- Bottom half of a four-rotor toy's body; everything else hangs on it. 100,000 a year.
- Datum: centre of the joint with the top half, z up, nose +y, arms on the diagonals ("out" is along an arm).
- Top half: waist 57 wide, arms 14.4, pods 30 dia at 88.4 out. Its screw bosses end at (±24, ±13, 7), and at z 0 at 62 and 103 out.
- Rotor drives: underside z −1, screws 76.9 out and 7.2 each side, locating hole 1.7 dia at 68 out. A 21.7 dia wheel and its pinion turn down to z −8. Each lifts 0.65 N and needs air.
- Cell 34 x 50 x 10, from the rear, swells 1.
- Circuit board: underside z −0.5, holes 31 x 14 apart.
- Lamps: 53.6 out.
- Landing legs, z −21: pegs 3.2 at (±29, ±32), screws at (±29, ±25.5).
- Camera: slides on from the front under z −24, hooks 17.6 wide.
- Door axis: y −24.5, z −24.9. Its latch, 10 wide at x −9, reaches in over z −9.5 and hooks down at y −23.1.
- Switch at x −22, camera socket at x 22.
- Screws: thread-forming, 1.7; those at 103 out and in the hinge are 1.4.

So many parts fasten here that I make it an open tray: one ABS moulding parted at the joint plane, with 1 mm walls and 2° of draft on the skin. Posts for the drives, lamps and board stand up inside, so all of those go in from above.

The battery bay is a tunnel in a keel under the belly. It is 34.5 mm wide at its blind end and opens at 0.6° a side toward the rear, so a slide can draw out. It is 11 mm high at that end, the cell plus its swelling. A second slide forms the camera's rail, a slot 18 mm wide whose lips leave 14.6 mm between them, and others form the hinge holes.

Screws for the top half sit in wells from below. Each waist well continues as a tube that rises 1 mm round the mating boss and locates it. Four slots in each pod floor let air out under the wheel.

The part in CadQuery (millimetres):

```python
"""Lower shell."""

import math
import cadquery as cq

ROTOR_PITCH = 125
ARM = ROTOR_PITCH / math.sqrt(2)
ARM_ANGLES = (45, 135, 225, 315)  # front right, front left, rear left, rear right
WALL = 1
BOSS_DRAFT, DRAFT, SKIN_DRAFT = 0.6, 1, 2
POD_R = 15
WAIST = 28.6
RIM = [(25, 16.3), (31, 13.2), (38, 11.1), (46, 9.6), (54, 8.3), (64, 7.2), (69, 7.8), (75, 10.1), (82, 13.5)]  # u, v
BELLY = [(0, 22, 2.6), (28, 20, 2.6), (55, 11.6, 2.6), (66, 10.2, 3), (78, 10, 4.5), (ARM, 10, 6)]  # u, depth, fullness
RING_U = 62
LOBE_U = ARM + 14.6
LOBE_R = 2.2
LOBE_EAR = 2
PILOT, CLEAR, BOSS_R = 1.3, 1.9, 1.9  # for 1.7
SMALL_PILOT, SMALL_CLEAR = 1.05, 1.6  # for 1.4
WELL_R, WELL_FLOOR, SPIGOT = 1.75, 1.4, 1
WAIST_SCREWS, WAIST_JOINT = (48, 26), 7  # their pitch in x and y; the height at which the bosses meet
TIGHT = 0.08
EAR_U, EAR_V, DOWEL_U, DOWEL_D = -11.5, 7.2, -20.4, 1.6  # from the rotor axis
PIP_D = 2
PIP_H = 0.4
LEG_X = 29
LEG_Y = 32
LEG_SCREW_Y = 25.5
LEG_TOP = -21
LEG_PEG_D = 3.2
LEG_HOLE_TOP = LEG_TOP + 4.6
CELL_W = 34
CELL_H = 10
CELL_Z = -22.4
BAY_END, BAY_MOUTH, BAY_ROOF, BAY_PLAY, CELL_SWELL = 26.8, -25.3, -9.5, 0.25, 1
KEEL_W, KEEL_L, KEEL_Y, KEEL_Z = 37.8, BAY_END - BAY_MOUTH + 2.4, (BAY_END + BAY_MOUTH) / 2, -24
ROOF_WINDOW, ROOF_WINDOW_Y, BAY_VENT, BAY_VENT_Y = (27, 22), 12, (2.5, 22), -6
NOTCH_X, NOTCH_W, NOTCH_END = 14.5, 4.6, -13  # in the roof, for the cell's leads
DOORWAY_W, DOORWAY_TOP = 35.8, -3
HINGE_Z, KNUCKLE_R, LUG_W = -24.9, 1.9, 3.2
HINGE_Y = BAY_MOUTH - 0.05 - WALL + KNUCKLE_R
LATCH_X = -9
LATCH_W = 10
LATCH_BAR = 2
BOARD_Z = -0.5
BOARD_SCREWS = (31, 14)
SMALL_SOCKET = (4.3, 3.2, 4.7)
LIGHT_U, LIGHT_L, LIGHT_W, LIGHT_Z, LIGHT_SCREW_U = 53.6, 8, 5.6, -5.5, 47.2
WIRE_RIB_U, WIRE_V = 40, 4.2
PAD_X, PAD_Z = 22, -21
PAD_FLOOR = PAD_Z + WALL
KEEPER_AT, KEEPER_Z, KEEPER_L = (PAD_X - 0.5, 3.9), PAD_FLOOR + SMALL_SOCKET[2], 4  # its head holds the camera's socket against the plug's push
SWITCH = (3.6, 8.6, 3.5)
SWITCH_TRAVEL = 2
TRACK_W, TRACK_H, TRACK_LIP, TRACK_REAR, TRACK_FRONT = 18, 1.6, 1.7, 10, 25  # belly rail
HOOK_LEAD = 1


def tan(degrees):
    return math.tan(math.radians(degrees))


def turned(u, v, degrees):
    """The point u, v of an arm or spoke that lies at that angle, as x, y."""
    c, s = math.cos(math.radians(degrees)), math.sin(math.radians(degrees))
    return u * c - v * s, u * s + v * c


def at(tool, *points):
    """Copies of the tool, one at each of those points x, y."""
    return tool.newObject([solid.translate(cq.Vector(x, y, 0)) for x, y in points for solid in tool.solids().vals()])


def grid(tool, dx, dy):
    """Four copies of the tool, at that pitch in x and y."""
    return at(tool, *((x, y) for x in (-dx / 2, dx / 2) for y in (-dy / 2, dy / 2)))


def on_arms(tool):
    """Copies of a tool that is drawn along x, one on each arm."""
    return tool.newObject([solid.rotate((0, 0, 0), (0, 0, 1), angle) for angle in ARM_ANGLES for solid in tool.solids().vals()])


def post(radius, root, tip, draft=BOSS_DRAFT):
    """A round boss or cored hole along z: that radius at its tip, wider by the draft at its root."""
    length, wide = abs(tip - root), radius + abs(tip - root) * tan(draft)
    base, up = cq.Vector(0, 0, min(root, tip)), cq.Vector(0, 0, 1)
    if draft:
        low, high = (wide, radius) if root < tip else (radius, wide)
        return cq.Workplane(obj=cq.Solid.makeCone(low, high, length, base, up))
    return cq.Workplane(obj=cq.Solid.makeCylinder(radius, length, base, up))


def pad(width, length, root, tip, corner=0.0, draft=DRAFT):
    """A rectangular boss, rib or pocket along z: that size at its tip, wider by the draft at its root."""
    grown = abs(tip - root) * tan(draft)
    outline = cq.Sketch().rect(width + 2 * grown, length + 2 * grown)
    if corner:
        outline = outline.vertices().fillet(corner + grown)
    return cq.Workplane("XY", origin=(0, 0, root)).placeSketch(outline).extrude(tip - root, taper=draft)


def eased(rows, column, u):
    """That column of the rows at u, on a curve that never overshoots them and is level at both ends."""
    us, values = [r[0] for r in rows], [r[column] for r in rows]
    rates = [(b - a) / (q - p) for a, b, p, q in zip(values, values[1:], us, us[1:])]
    slopes = [0, *(2 * p * q / (p + q) if p * q > 0 else 0 for p, q in zip(rates, rates[1:])), 0]
    k = min(sum(start <= u for start in us), len(us) - 1) - 1
    step = us[k + 1] - us[k]
    t = min((u - us[k]) / step, 1)
    return (1 - t) ** 2 * ((1 + 2 * t) * values[k] + t * step * slopes[k]) + t * t * ((3 - 2 * t) * values[k + 1] + (t - 1) * step * slopes[k + 1])


def skin_section(spine, rim, inset):
    """The skin from the arm's spine at u to a point of the rim. Toward the waist it grows fuller, so that neighbouring arms blend."""
    start = cq.Vector(spine, 0, 0)

    def point(k):
        across, up, low, high = math.sin(k * math.pi / 20), math.cos(k * math.pi / 20), 0.5, 1.5
        for _ in range(40):
            reach = (low + high) / 2
            plan = start + (rim - start) * (reach * across)
            full = eased(BELLY, 2, plan.Length)
            inside = abs(plan.x * plan.y / (rim.x * rim.y)) ** full + abs(reach * up) ** full < 1
            low, high = (reach, high) if inside else (low, reach)
        height = (eased(BELLY, 1, plan.Length) - inset) * reach * up
        return plan - (rim - start).normalized() * (height * reach * across * tan(SKIN_DRAFT)) - cq.Vector(0, 0, height)

    ways = [(point(0.01) - point(0)) * 100, (point(10) - point(9.99)) * 100]
    return cq.Edge.makeSpline([*map(point, range(10)), rim], ways, parameters=list(range(11)), scale=False)


def skin(inset=0.0):
    """The body below the seam, that far inside its surface: half an arm is lofted, its pod revolved, and both are patterned."""
    rim = cq.Edge.makeSpline(
        [cq.Vector(*p) for p in (turned(WAIST, 0, 45), *RIM, (ARM, POD_R))],
        [cq.Vector(1, -1, 0).normalized(), cq.Vector(1, 0, 0)],
        scale=False,
    )
    sections, count, fan = [], 24, 0.6
    for k in range(count):
        edge, way = rim.positionAt(k / count), rim.tangentAt(k / count)
        spine = edge.x - rim.positionAt(0).x * max(1 - k / count / fan, 0) ** 3
        section = skin_section(spine, edge + cq.Vector(way.y, -way.x, 0) * inset, inset)
        sections.append(cq.Wire.assembleEdges([section]))
    pod_section = skin_section(ARM, cq.Vector(ARM, POD_R - inset, 0), inset)
    sections.append(cq.Wire.assembleEdges([pod_section]))
    half = cq.Workplane(obj=cq.Solid.makeLoft(sections)).faces("%BSPLINE").val()
    centre = cq.Vector(ARM, 0, 0)
    pod_profile = cq.Wire.assembleEdges(
        [
            pod_section,
            cq.Edge.makeLine(pod_section.endPoint(), centre),
            cq.Edge.makeLine(centre, pod_section.startPoint()),
        ]
    )
    pod_solid = cq.Solid.revolve(pod_profile, [], 180.0, centre, centre - cq.Vector(0, 0, 1))
    pod = cq.Workplane(obj=pod_solid).faces("%REVOLUTION").val()
    faces = [face.rotate((0, 0, 0), (0, 0, 1), angle) for angle in ARM_ANGLES for face in (half, half.mirror("XZ"), pod)]
    outline = [e for face in faces for e in face.Edges() if e.Length() > 1 and abs(e.positionAt(0.5).z) < 0.01]
    lid = cq.Face.makeFromWires(cq.Wire.assembleEdges(outline))
    return cq.Workplane(obj=cq.Solid.makeSolid(cq.Shell.makeShell([*faces, lid])).fix())


def lower_form(inset=0.0):
    """The belly with the keel that holds the battery."""
    keel = pad(KEEL_W - 2 * inset, KEEL_L - 2 * inset, 0, KEEL_Z + inset, 1.5 - inset)
    return skin(inset).union(at(keel, (0, KEEL_Y)))


def screw_wells(grown=0.0):
    """The hollows in which the shell screws sit, or the walls round them."""
    tube = grown > WALL / 2
    waist = post(WELL_R + grown, KEEL_Z, WAIST_JOINT + (SPIGOT if tube else grown - WELL_FLOOR))
    ring = post(WELL_R + grown, -14, SPIGOT if tube else grown - WELL_FLOOR)
    lobe = post(WELL_R - 0.2 + grown * 0.75, -12, 0.5 if tube else grown - LOBE_EAR)
    return (
        cq.Workplane()
        .union(grid(waist, *WAIST_SCREWS))
        .union(on_arms(at(ring, (RING_U, 0))))
        .union(on_arms(at(lobe, (LOBE_U, 0))))
    )


def along_y(*sections):
    """A taper along y through rectangles: y, width, bottom, top."""
    wires = [
        cq.Wire.makePolygon(
            [cq.Vector(x, y, z) for x, z in ((-width / 2, bottom), (width / 2, bottom), (width / 2, top), (-width / 2, top))],
            close=True,
        )
        for y, width, bottom, top in sections
    ]
    return cq.Workplane(obj=cq.Solid.makeLoft(wires, True))


def doorway(grown=0.0, reach=20):
    spread = reach * tan(DRAFT)
    return along_y((BAY_MOUTH, DOORWAY_W + 2 * grown, KEEL_Z - 4, DOORWAY_TOP + grown), (BAY_MOUTH - reach, DOORWAY_W + 2 * (grown + spread), KEEL_Z - 4 - spread, DOORWAY_TOP + grown + spread))


def battery_bay():
    spread = (BAY_END - BAY_MOUTH) * tan(BOSS_DRAFT)
    width, top = CELL_W + 2 * BAY_PLAY, CELL_Z + CELL_H + CELL_SWELL
    return along_y((BAY_END, width, CELL_Z, top), (BAY_MOUTH, width + 2 * spread, CELL_Z - spread, top + spread))


def hinge_room():
    return along_y((BAY_MOUTH, DOORWAY_W, KEEL_Z - 4, CELL_Z), (HINGE_Y + KNUCKLE_R + 0.3, DOORWAY_W, KEEL_Z - 4, CELL_Z))


def camera_track(reach=5):
    spread = (TRACK_FRONT + reach - TRACK_REAR) * tan(BOSS_DRAFT)
    return along_y((TRACK_REAR, TRACK_W, KEEL_Z - TRACK_H, KEEL_Z), (TRACK_FRONT + reach, TRACK_W + 2 * spread, KEEL_Z - TRACK_H - spread, KEEL_Z + spread))


def arm_fittings():
    """What stands in each arm: carrier posts, light seat and the notched rib for the leads."""
    return (
        cq.Workplane()
        .union(at(pad(3.5, 7.5, -11, -WALL, 1.7, BOSS_DRAFT), (ARM + EAR_U, EAR_V + 2), (ARM + EAR_U, -EAR_V - 2)))
        .union(at(post(1.4, -11, -WALL), (ARM + DOWEL_U, 0)))
        .union(at(pad(4, 1, -11, -WALL - 1, 0, BOSS_DRAFT), (ARM + DOWEL_U - 2, 0)))
        .union(at(pad(LIGHT_L + 2, LIGHT_W + 2, -16, LIGHT_Z, 3, BOSS_DRAFT), (LIGHT_U, 0)))
        .union(at(pad(2, 3, -16, LIGHT_Z, 0, BOSS_DRAFT), (LIGHT_U + LIGHT_L / 2 + 1.5, 0)))
        .union(at(post(BOSS_R, -17, LIGHT_Z), (LIGHT_SCREW_U, 0)))
        .union(at(pad(1, 24, -18, -1, 0, BOSS_DRAFT), (WIRE_RIB_U, 0)))
        .cut(at(pad(3, 2, 0, -3.6, 0, 5), (WIRE_RIB_U, WIRE_V), (WIRE_RIB_U, -WIRE_V)))
    )


def belly_fittings():
    """Skid posts, pads of the switch and the camera's socket, hinge lugs, the camera's rail and the pips of the clockwise rotors."""
    lug_x = DOORWAY_W / 2 + LUG_W / 2 - 0.1
    rail = pad(TRACK_W + 2.4, TRACK_FRONT - TRACK_REAR + WALL, KEEL_Z, KEEL_Z - TRACK_H - 1.2)
    pip = post(PIP_D / 2, WALL / 4 - BELLY[-1][1], -BELLY[-1][1] - PIP_H, 15)
    return (
        cq.Workplane()
        .union(grid(post(LEG_PEG_D / 2 + 1.2, -10, LEG_TOP, DRAFT), 2 * LEG_X, 2 * LEG_Y))
        .union(grid(post(BOSS_R + 0.2, -12, LEG_TOP, DRAFT), 2 * LEG_X, 2 * LEG_SCREW_Y))
        .union(grid(pad(1.6, LEG_Y - LEG_SCREW_Y, -12, LEG_TOP), 2 * LEG_X, LEG_Y + LEG_SCREW_Y))
        .union(at(pad(SWITCH[0] + 3, SWITCH[1] + 2.6, -12, PAD_Z, 1), (-PAD_X, 0), (PAD_X, 0)))
        .union(at(pad(LUG_W + 0.2, 4.4, -12, HINGE_Z - 1.9, 0.8, BOSS_DRAFT), (lug_x, HINGE_Y), (-lug_x, HINGE_Y)))
        .union(at(rail, (0, (TRACK_REAR - WALL + TRACK_FRONT) / 2)))
        .union(at(pip, turned(ARM, 0, ARM_ANGLES[0]), turned(ARM, 0, ARM_ANGLES[2])))
    )


def standing_fittings():
    """Screw tubes with sockets that locate the upper shell, dowels of the carriers, posts of the flight board."""
    return (
        cq.Workplane()
        .union(grid(post(WELL_R + WALL + 0.1, 0, WAIST_JOINT + SPIGOT), *WAIST_SCREWS))
        .cut(grid(post(BOSS_R + 0.05, WAIST_JOINT + SPIGOT, WAIST_JOINT, 5), *WAIST_SCREWS))
        .union(on_arms(at(post(WELL_R + WALL + 0.1, 0, SPIGOT), (RING_U, 0))))
        .cut(on_arms(at(post(BOSS_R + 0.05, SPIGOT, 0, 5), (RING_U, 0))))
        .union(on_arms(at(post(LOBE_R - 0.05, 0, -LOBE_EAR, DRAFT), (LOBE_U, 0))))
        .union(on_arms(at(post(DOWEL_D / 2 - 0.15, 0, 0.6, 14), (ARM + DOWEL_U, 0))))
        .union(on_arms(at(post(DOWEL_D / 2, -WALL, 0, 0), (ARM + DOWEL_U, 0))))
        .union(grid(post(BOSS_R, BAY_ROOF, BOARD_Z), *BOARD_SCREWS))
    )


def lower_holes():
    vents = at(on_arms(at(pad(5.5, 3.6, -7, -11, 1.7, 0), (6.5, 0))), (ARM, 0))  # vents under the gear
    holes = (
        screw_wells()
        .union(grid(post(CLEAR / 2, WAIST_JOINT, WAIST_JOINT - 2, 0), *WAIST_SCREWS))
        .union(on_arms(at(post(CLEAR / 2, 0, -2, 0), (RING_U, 0))))
        .union(on_arms(at(post(SMALL_CLEAR / 2, 0, -LOBE_EAR, 0), (LOBE_U, 0))))
        .union(on_arms(at(post(PILOT / 2, -WALL, -6.6), (ARM + EAR_U, EAR_V), (ARM + EAR_U, -EAR_V))))
        .union(on_arms(at(pad(LIGHT_L, LIGHT_W, LIGHT_Z, -14, 2, BOSS_DRAFT), (LIGHT_U, 0))))
        .union(on_arms(at(post(PILOT / 2, LIGHT_Z, -12), (LIGHT_SCREW_U, 0))))
        .union(on_arms(vents))
        .union(grid(post(LEG_PEG_D / 2 + 0.05, LEG_TOP, LEG_HOLE_TOP), 2 * LEG_X, 2 * LEG_Y))
        .union(grid(post(PILOT / 2, LEG_TOP, LEG_HOLE_TOP), 2 * LEG_X, 2 * LEG_SCREW_Y))
        .union(grid(post(PILOT / 2, BOARD_Z, BOARD_Z - 5.6), *BOARD_SCREWS))
        .union(at(post(PILOT / 2, KEEPER_Z, KEEPER_Z - KEEPER_L - 0.6), KEEPER_AT))
    )
    # Pockets of the switch (left) and the camera's socket (right), and the openings under them
    for x, (width, length), opening in ((-PAD_X, SWITCH[:2], (SWITCH[0] - TIGHT, 3.8 + SWITCH_TRAVEL)), (PAD_X, SMALL_SOCKET[1::-1], (SMALL_SOCKET[1] - 0.7, SMALL_SOCKET[0] - 0.2))):
        holes = (
            holes.union(at(pad(width - TIGHT, length - TIGHT, PAD_FLOOR + 2.5, PAD_FLOOR, 0, 0), (x, 0)))
            .union(at(pad(width - TIGHT, length - TIGHT, PAD_FLOOR + 7, PAD_FLOOR + 2.5, 0, 3), (x, 0)))
            .union(at(pad(*opening, PAD_FLOOR, PAD_Z, 0, 0), (x, 0)))
        )
    return holes


def bay_vents():
    return at(pad(*BAY_VENT, KEEL_Z - 1, CELL_Z + 1, 1), *((2 * BAY_VENT[0] * k, BAY_VENT_Y) for k in range(-2, 3)))


def bay_openings():
    """Doorway, battery bay with its vents, room for the hinge, a way for the cell's leads, the latch's window and the slot of the camera's rail."""
    notch = cq.Workplane("XY", origin=(NOTCH_X, (BAY_MOUTH + NOTCH_END) / 2, BAY_ROOF - 0.5)).box(NOTCH_W, NOTCH_END - BAY_MOUTH, 3)
    pin_l = DOORWAY_W + 2 * LUG_W + 1
    pin = cq.Workplane("YZ", origin=(-pin_l / 2, HINGE_Y, HINGE_Z)).circle(SMALL_PILOT / 2).extrude(pin_l)
    # between the lips, which flare at the mouth
    edge = TRACK_W / 2 - TRACK_LIP
    half = [(edge, TRACK_REAR), (edge, TRACK_FRONT - HOOK_LEAD), (edge + HOOK_LEAD + 0.3, TRACK_FRONT + 0.3)]
    slot = cq.Workplane("XY", origin=(0, 0, KEEL_Z - 1)).polyline([*half, *[(-x, y) for x, y in half[::-1]]]).close().extrude(-3)
    return (
        doorway()
        .union(hinge_room())
        .union(battery_bay())
        .union(bay_vents())
        .union(camera_track())
        .union(at(pad(*ROOF_WINDOW, BAY_ROOF + 1, BAY_ROOF - 2, 3), (0, ROOF_WINDOW_Y)))
        .union(notch)
        .union(at(pad(LATCH_W + 1, 3.2, BAY_ROOF + 1, BAY_ROOF - 2, 0, 0), (LATCH_X, BAY_MOUTH + LATCH_BAR + 1.6)))
        .union(pin)
        .union(slot)
    )


def make_lower_shell():
    inside = (
        cq.Workplane()
        .union(at(pad(KEEL_W, KEEL_L + 4, KEEL_Z, BAY_ROOF, 0, BOSS_DRAFT), (0, KEEL_Y)))
        .union(at(pad(9, SWITCH[1] + 2.2, PAD_Z - 1, PAD_FLOOR + SWITCH[2], 0, DRAFT), (-PAD_X, 0), (PAD_X, 0)))
        .union(grid(post(BOSS_R, LEG_TOP, LEG_HOLE_TOP + WALL), 2 * LEG_X, 2 * LEG_SCREW_Y))
        .union(at(post(BOSS_R, PAD_Z, KEEPER_Z), KEEPER_AT))
        .union(doorway(WALL))
        .union(screw_wells(WALL + 0.2))
        .union(on_arms(arm_fittings()))
    )
    room = lower_form(WALL).cut(inside)
    return (
        lower_form()
        .union(belly_fittings())
        .cut(room)
        .union(standing_fittings())
        .cut(lower_holes())
        .cut(bay_openings())
    )


result = make_lower_shell()
```
